The thumb of a robot hand swings through 90°, driven by a hardened single-start, right-hand worm that must also hold 2 N m when the power is off. The worm has module 0.6, a pressure angle of 20°, a lead of 1.892 mm and a crest diameter of 8.15 mm, and its axis crosses 11 mm from the swing axis; the wanted ratio is 25:1. The wheel sits without play on an aluminium hexagon, 5.52 mm across flats and 8.3 mm long, in a housing slot 8.4 mm wide, and measured counterclockwise from one corner of that hexagon, seen from the end opposite the one where it enters, the worm's place on the wheel moves from 68° to −22°; 500 a year, greased.

Twenty-five teeth of module 0.6 give a pitch radius of 7.53 mm, so 2 N m makes a tooth force of 266 N. On a rim 4.6 mm wide, one tooth sees 266 / (1.88 × 4.6 × 0.125) = 246 MPa. Phosphor bronze yields at about 300, which is too close. 42CrMo4 as sold, quenched and tempered, yields at about 750. It needs no further hardening, so the broached hexagon keeps its size.

The hexagon is 5.5 mm across flats, a 0.02 mm press on its shaft. A round lead-in at one end starts it straight. The hub is 8.6 mm across, which leaves 1.1 mm over the hexagon's corners, and 8.3 mm long for the slot.

Only ten gaps are cut, since the joint turns 90°. Two flats remove the rest of the rim.

Each gap is milled hollow round the worm and leans with its thread, so contact spreads across the face. The roots are rounded 0.2 mm.

The model, in CadQuery:

```python
"""Swing wheel. Steel as sold, quenched and tempered, so that its hexagon stays as broached; phosphated against scuffing. The shaft enters at the -Z end."""

import math
import cadquery as cq

MODULE, TEETH, PRESSURE, HELIX, BACKLASH, TIP_RELIEF = 0.6, 25, 20, 4.95, 0.06, 0.02
GAPS, FIRST_GAP, GAP_ROOT, ROOT_FILLET, GAP_LEAN, THROAT_R = 10, 97.2, 0.56, 0.2, 5.8, 6  # a wheel has teeth only where its joint's range needs them
WHEEL_W = 4.6
HUB_W = 8.3
SWING_HUB_D, SWING_FLAT, SWING_FLATS, SWING_HEX = 8.6, 4.4, (162, 262.8), 5.5


def sin(angle):
    return math.sin(math.radians(angle))


def cos(angle):
    return math.cos(math.radians(angle))


def drilled(d, depth, lead=0.0):
    """A hole with its lead-in and the drill's point."""
    profile = [(0, 0), (d / 2 + lead, 0), (d / 2, -lead), (d / 2, -depth), (0, -depth - 0.3 * d)]
    return cq.Workplane("XZ").polyline(profile).close().revolve(360, (0, 0, 0), (0, 1, 0))


def hexagon(flats):
    """Drawn with its corners along the sketch's X."""
    return cq.Workplane("XY").polygon(6, flats / cos(30))


def polar(r, angle):
    return r * cos(angle), r * sin(angle)


PITCH_R = MODULE * TEETH / 2 / cos(HELIX)
WHEEL_R, ROOT_R = round(PITCH_R + MODULE, 2), PITCH_R - 1.25 * MODULE
GAP_ANGLES = [FIRST_GAP - k * 360 / TEETH for k in range(GAPS)]


def gap_flank(count=6):
    """Points on one flank of a tooth gap that opens along X: the root's corner, then the involute, eased toward the tip."""
    pressure = math.atan(math.tan(math.radians(PRESSURE)) / cos(HELIX))
    base, involute = PITCH_R * math.cos(pressure), lambda a: math.tan(a) - a
    eased = lambda r: BACKLASH / 2 + TIP_RELIEF * max(r - PITCH_R, 0) / MODULE
    half = lambda r: math.degrees(math.pi / 2 / TEETH + eased(r) / PITCH_R - involute(pressure) + involute(math.acos(min(base / r, 1.0))))
    return [(ROOT_R, GAP_ROOT / 2), *[polar(r, half(r)) for r in (base + (WHEEL_R + 0.3 - base) * k / (count - 1) for k in range(count))]]


def gap_section():
    """Its root is rounded, under the reach of the worm's crest."""
    upper, lower = [[(x, way * y) for x, y in gap_flank()] for way in (1, -1)]
    outline = (
        cq.Workplane("XY")
        .moveTo(*upper[0])
        .lineTo(*upper[1])
        .spline(upper[2:], includeCurrent=True)
        .lineTo(*lower[-1])
        .spline(lower[-2:0:-1], includeCurrent=True)
        .lineTo(*lower[0])
        .close()
    )
    face = cq.Face.makeFromWires(outline.val())
    return face.fillet2D(ROOT_FILLET, cq.Workplane(obj=face).vertices("<X").vals())


def toothed_sector(hub_d, flat, flats):
    """Each gap is hollowed round the worm and leans as its thread does at the wheel's tips, so that the thread bears across the face."""
    gap = (
        cq.Workplane(obj=gap_section())
        .revolve(360, (ROOT_R + THROAT_R, 0, 0), (ROOT_R + THROAT_R, 1, 0))
        .rotate((0, 0, 0), (1, 0, 0), -GAP_LEAN)
    )
    beyond_flat = cq.Workplane("XY", origin=(flat, 0, 0)).box(WHEEL_R, 3 * WHEEL_R, 2 * WHEEL_W, centered=(False, True, True))
    sector = (
        cq.Workplane("XY")
        .cylinder(WHEEL_W, WHEEL_R)
        .rotate((0, 0, 0), (0, 0, 1), flats[0])
        .union(cq.Workplane("XY").cylinder(HUB_W, hub_d / 2))
    )
    for angle in GAP_ANGLES:
        sector = sector.cut(gap.rotate((0, 0, 0), (0, 0, 1), angle))
    for angle in flats:
        sector = sector.cut(beyond_flat.rotate((0, 0, 0), (0, 0, 1), angle))
    return sector


result = (
    toothed_sector(SWING_HUB_D, SWING_FLAT, SWING_FLATS)
    .cut(hexagon(SWING_HEX).extrude(HUB_W, both=True))
    .cut(drilled(SWING_HEX - 0.2, 1, 0.6).translate((0, 0, HUB_W / 2)).rotate((0, 0, 0), (1, 0, 0), 180))
)
```
